This piece closes the front of a toy camera drone, and should look like a grille between two lit eyes. It takes the first bump in a nose-first landing. We need 300,000 a year; the mould may have one slide.

Datum: the shelf it stands on, midway between two pegs; x sideways, y forward, z up, in mm.

- Pegs: 1.4 diameter, 1.4 high, at x ±7.5.
- Posts for 1.4 screws under the shelf: x ±7.5, y -5.5.
- Shell edge behind: y -1.0. Top shell above: z 8.8.
- Two 3 mm lamps facing forward: x ±21, z 5.6, front of their 3.8 flanges at y -0.8.
- Body skin to continue, plan corners (x, y): (0, 11.7), (15.7, 10.2), (25.9, -0.7), radii 110, 4 and 3, set in by 0.65 at z 3.5 and 0.15 at z 9.8. It draws in to (0, 7.3), (14.8, 6.1), (24.5, -2.1) at z -1.

The piece has to carry on the body's skin, hold two lamps and sit on pegs and screws that are already placed. I mould it in ABS. The mould opens upright, and its one slide comes from the front to form the slots and eyes.

The bars between the slots are only 0.65 mm high and would fill badly on their own. So the slots are blind: the wall is 1.6 mm thick, they go in 0.5 mm, and 1.1 mm stays behind them. That also takes the bump better than open bars.

A 1.1 mm foot runs back over the shelf to the screws, with 1.5 mm holes for the pegs and 1.55 mm holes for the screws. Behind each eye two upright cheeks locate the lamp in a 3.06 mm bore, which widens toward the front, and the lamp's flange stops on the cheeks' rear faces. Hot melt behind the flange and between the cheeks keeps the lamp there. A five-sided rim, raised by 0.3 mm round a recess as deep, makes each eye stand out.

A solid block in their place would be too thick: under the bore it would measure about 3.5 mm, over twice the 1.6 mm wall, so it would leave a sink mark below the eye and slow the moulding. The cheeks are 1 mm thick at the foot and 0.7 mm at the top. That is under two thirds of the wall, and about two thirds of the 1.3 mm that the eye's recess leaves, since cheeks as thick as the wall would still sink. They stand 2.6 mm apart at the foot and 2.8 mm at the lamp's height, so they still hold the 3 mm lamp at its sides. The gap between them is open at the top and rear, and needs no second slide.

CAD program (FreeCAD, mm):

```python
"""Nose grille, in the drone's own axes: forward is -y, up is +z, and the brief's datum lies at (0, -62.5, 34.5)."""

import math
import FreeCAD as App
import Part
from FreeCAD import Vector

SIDES = (1, -1)
WALL = 1
STOUT_WALL = 1.1
DRAFT = 1
SNUG = 0.1
SMALL_HOLE = 1.55
NOSE_PLAN = [(0, -74.2, 110), (15.7, -72.7, 4), (25.9, -61.8, 3), (28.3, -24.2, 2.4)]
NOSE_FOOT = [(0, -69.8, 110), (14.8, -68.6, 4), (24.5, -60.4, 3), (27.2, -24.6, 2.4)]
BROW_Z = 43.3
NOSE_Y = -61.4  # where the nose grille meets the shells
SHOULDER_Z, NOSE_KNEE = 33.5, 38
SHELF_Z = SHOULDER_Z + WALL
GRILLE_ROWS, GRILLE_TOP, GRILLE_PITCH, GRILLE_SLOT = 4, 42.3, (3, 1.35), (2.3, 0.7)
GRILLE_DEPTH = 0.5  # its bars are too fine to fill without a wall behind them
EYE_X, EYE_Z, LAMP_Y = 21, 40.1, -61.7
CHEEK_T, CHEEK_GAP = 1, 2.6  # two cheeks hold each lamp, measured at their foot; a solid block would sink
EYE_FRAME = [(17.2, 38.2, 0.5), (20.4, 36.6, 0.5), (23.6, 38, 0.5), (23.6, 42.2, 0.5), (20.4, 42.2, 0.5)]
EYE_RIM, EYE_RISE, EYE_SINK = 0.7, 0.3, 0.3
NOSE_SCREWS = [(side * 7.5, -57) for side in SIDES]
NOSE_PEGS, PEG_D = [(side * 7.5, -62.5) for side in SIDES], 1.4  # they come up through the shelf and the foot


def tan(degrees):
    return math.tan(math.radians(degrees))


def both(half):
    """A whole outline from its +x half."""
    return [*half, *((-x, y, r) for x, y, r in reversed(half) if x)]


def oblong(x0, x1, y0, y1, r=0):
    return [(x0, y0, r), (x1, y0, r), (x1, y1, r), (x0, y1, r)]


def rim_edges(corners, z=0, inset=0):
    """Straights and arcs through corners (x, y, radius), anticlockwise, moved inward by inset."""
    turns = []
    for k, (x, y, r) in enumerate(corners):
        here = Vector(x, y, z)
        before = Vector(*corners[k - 1][:2], z)
        after = Vector(*corners[(k + 1) % len(corners)][:2], z)
        a, b = (here - before).normalize(), (after - here).normalize()
        here = here + Vector(-a.y - b.y, a.x + b.x, 0) * (inset / (1 + a.dot(b)))
        if r:
            r = max(r - math.copysign(1, a.cross(b).z) * inset, 0.2)
            half = math.acos(a.dot(b)) / 2
            reach = r * math.tan(half)
            middle = here + (b - a).normalize() * (r * (1 / math.cos(half) - 1))
            turns.append((here - a * reach, middle, here + b * reach))
        else:
            turns.append((here,))
    edges = []
    for turn, after in zip(turns, turns[1:] + turns[:1]):
        if len(turn) > 1:
            edges.append(Part.Arc(*turn).toShape())
        edges.append(Part.makeLine(turn[-1], after[0]))
    return edges


def rim(corners, z=0, inset=0):
    return Part.Wire(rim_edges(corners, z, inset))


def lofted(*levels):
    """Straight walls through levels (corners, z, inset); flat where their edges are parallel."""
    rows = [rim_edges(*level) for level in levels]
    faces = [Part.Face(Part.Wire(rows[0])), Part.Face(Part.Wire(rows[-1]))]
    for lower, upper in zip(rows, rows[1:]):
        for a, b in zip(lower, upper):
            along_a, along_b = a.tangentAt(a.FirstParameter), b.tangentAt(b.FirstParameter)
            if isinstance(a.Curve, Part.Line) and along_a.cross(along_b).Length < 1e-9:
                a0, a1 = a.valueAt(a.FirstParameter), a.valueAt(a.LastParameter)
                b0, b1 = b.valueAt(b.FirstParameter), b.valueAt(b.LastParameter)
                faces.append(Part.Face(Part.makePolygon([a0, a1, b1, b0, a0])))
            else:
                faces.append(Part.makeRuledSurface(a, b))
    shell = Part.Shell(faces)
    shell.sewShape()
    return Part.Solid(shell)


def drafted(corners, z0, z1):
    """Has its outline at z0 and narrows toward z1."""
    return lofted((corners, z0, 0), (corners, z1, abs(z1 - z0) * tan(DRAFT)))


def bore(at, d, z0, z1):
    return Part.makeCylinder(d / 2, z1 - z0, Vector(*at, z0))


def mirrored(shape):
    return [shape, shape.mirror(Vector(0, 0, 0), Vector(1, 0, 0))]


def shoulders(inset=0):
    inner = [(15, -10.7, 0)]
    top, foot = both(NOSE_PLAN + inner), both(NOSE_FOOT + inner)
    floor = min(inset, WALL)
    rise = floor / (NOSE_KNEE - SHOULDER_Z)
    foot = [(x + (u - x) * rise, y + (v - y) * rise, r) for (x, y, r), (u, v, _) in zip(foot, top)]
    return lofted((foot, SHOULDER_Z + floor, inset * 1.2), (top, NOSE_KNEE, inset + 0.65), (top, BROW_Z + 1 + inset, inset + 0.15))


def nose_window(gap=0):
    """Room for the nose, from the shelf to the top shell; with a gap, its rear face clears the shell's edge and leans forward toward the top."""
    points = [(-40, -90, SHELF_Z), (-40, NOSE_Y - 0.1 - gap, SHELF_Z), (-40, NOSE_Y - 5 * gap, BROW_Z), (-40, -90, BROW_Z)]
    outline = Part.makePolygon([Vector(*p) for p in points + points[:1]])
    return Part.Face(outline).extrude(Vector(80, 0, 0))


def eye_bores():
    profile = [(0, 0), (1.53, 0), (1.53, 3.2), (1.7, 4.6), (1.7, 14), (0, 14), (0, 0)]
    bores = []
    for side in SIDES:
        x, y = side * EYE_X, LAMP_Y + 0.2
        outline = Part.makePolygon([Vector(x + r, y - depth, EYE_Z) for r, depth in profile])
        bores.append(Part.Face(outline).revolve(Vector(x, y, EYE_Z), Vector(0, -1, 0), 360))
    return bores


def grille_slots():
    """A column in the middle and six to each side; the outer ones end along the eye's frame."""
    slots, (width, height) = [], GRILLE_SLOT
    for row in range(GRILLE_ROWS):
        z, reach = GRILLE_TOP - row * GRILLE_PITCH[1], 18.9 - row * 1.1
        for k in range(7):
            x0 = k * GRILLE_PITCH[0] - width / 2
            x1 = min(x0 + width, reach)
            if x1 - x0 > 0.8:
                slot = Part.makeBox(x1 - x0, 10, height, Vector(x0, -77, z - height / 2))
                slots += mirrored(slot) if k else [slot]
    return slots


def eye_prism(y, inset):
    """The eye's outline, drawn forward from y."""
    face = Part.Face(rim(EYE_FRAME, 0, inset))
    face.Placement = App.Placement(Vector(0, y, 0), App.Rotation(Vector(1, 0, 0), 90))
    return face.extrude(Vector(0, -20, 0))


nose = shoulders().cut(shoulders(STOUT_WALL + GRILLE_DEPTH)).common(nose_window(0.05))

# foot with holes for two screws and two pegs, and two cheeks for each lamp, with a gap that opens upward and to the rear
foot = drafted(both([(13, -74, 0), (25, -63, 0), (11, -62, 1), (10.5, -54, 2)]), SHELF_Z, SHELF_Z + STOUT_WALL)
nose = nose.fuse(foot.common(shoulders(0.5))).removeSplitter()
for side in SIDES:
    x = EYE_X + side * (CHEEK_GAP + CHEEK_T) / 2
    cheek = drafted(oblong(x - CHEEK_T / 2, x + CHEEK_T / 2, -70, LAMP_Y), SHELF_Z, BROW_Z - 0.4)
    nose = nose.fuse(mirrored(cheek.common(shoulders(1)))).removeSplitter()
nose = nose.cut([bore(at, SMALL_HOLE, SHOULDER_Z, SHELF_Z + STOUT_WALL) for at in NOSE_SCREWS])
nose = nose.cut([bore(at, PEG_D + SNUG, SHOULDER_Z, SHELF_Z + STOUT_WALL) for at in NOSE_PEGS])
nose = nose.cut(Part.makeCompound(grille_slots()).cut(shoulders(GRILLE_DEPTH)))

# a five-sided raised rim and a recess round each eye
bezel, frame = eye_prism(-61.9, -EYE_RIM), eye_prism(-58, 0)
nose = nose.fuse(mirrored(bezel.common(shoulders(-EYE_RISE)).cut(shoulders(0.6)))).removeSplitter()
nose = nose.cut(mirrored(frame.cut(shoulders(EYE_SINK))))
nose = nose.cut(eye_bores())

result = nose
Part.show(result)
```
